A light on the robot's chest shows its mood. Four colour LEDs sit on a board 52 × 34 mm; you design the window in front of them.

Zero is the plane where two screw bosses inside the chest end, at y = ±21 from the light's middle. They take 2.9 mm tapping screws. The chest has a round hole, 32.5 mm across at that plane and slightly narrower outward. Its skin leans back by 19°: it lies about 19 mm ahead of the plane at the hole's lower edge and 8 mm at the upper. The board has matching holes and may be held by the same screws.

The window should glow evenly and survive a child's fist. It must go in from inside. Quantity: 2,000 a year.

Polycarbonate is the clear plastic that best survives a blow. Its blue-green tint suits the white chest but dims red light. The part is a hollow dome, injection moulded, with a wall of about 2 mm.

Its outside is 32.2 mm across at the plane and drafted like the hole, which leaves a little over 0.1 mm all round. The chest leans back, so an upright dome would stick out at the top. I shift the dome's centre 7 mm down instead. Its edge then meets the skin above and below, and its middle stands a good 5 mm proud.

A flange 1.5 mm thick behind the hole keeps the lens from being pulled out. Two ears with 3.2 mm holes lie between the bosses and the board, so two screws hold both. The hollow leaves room for the LEDs and lets their beams widen before they reach the wall. A clear wall would still show them as four bright dots, so the lens must be moulded in a light-diffusing grade of polycarbonate, in the same tint.

The model, in FreeCAD:

```python
"""Lens. Its dome leans back with the chest.

z = 0 is the plane where the bosses end, and z points out of the chest.
x runs across the chest, as the brief's y does, and y points up.
"""

import math
import FreeCAD as App
import Part
from FreeCAD import Vector

LENS_D = 32
LENS_TILT = 19
LENS_EAR = 21


def tan(degrees):
    return math.tan(math.radians(degrees))


def post(start, way, long, d, draft=0.6):
    """A drafted boss or pin that is d across at start."""
    return Part.makeCone(d / 2, d / 2 + long * tan(draft), long, start, way)


def slot(between, width, height, z):
    """A slot along x, with its end centres between apart, from z up."""
    x, r = between / 2, width / 2
    outline = Part.Wire([
        Part.LineSegment(Vector(-x, -r, z), Vector(x, -r, z)).toShape(),
        Part.Arc(Vector(x, -r, z), Vector(x + r, 0, z), Vector(x, r, z)).toShape(),
        Part.LineSegment(Vector(x, r, z), Vector(-x, r, z)).toShape(),
        Part.Arc(Vector(-x, r, z), Vector(-x - r, 0, z), Vector(-x, -r, z)).toShape(),
    ])
    return Part.Face(outline).extrude(Vector(0, 0, height))


Y = Vector(0, 1, 0)
Z = Vector(0, 0, 1)
LENS_BALL = Vector(0, -22 * math.sin(math.radians(LENS_TILT)), -8.4)

dome = post(Vector(0, 0, 0), Z, 25, LENS_D + 0.2, -0.6).common(Part.makeSphere(28, LENS_BALL, Y))

flange = Part.makeCylinder(LENS_D / 2 + 1.5, 1.5, Vector(0, 0, -1.5))
flange = flange.fuse(slot(2 * LENS_EAR, 9, 1.5, -1.5)).removeSplitter()
for x in (-LENS_EAR, LENS_EAR):
    flange = flange.cut(Part.makeCylinder(1.6, 3.5, Vector(x, 0, -2.5)))

hollow = post(Vector(0, 0, -2), Z, 25, LENS_D - 3.8, -0.6).common(Part.makeSphere(26, LENS_BALL, Y))

result = dome.fuse(flange).removeSplitter().cut(hollow).removeSplitter()
Part.show(result)
```
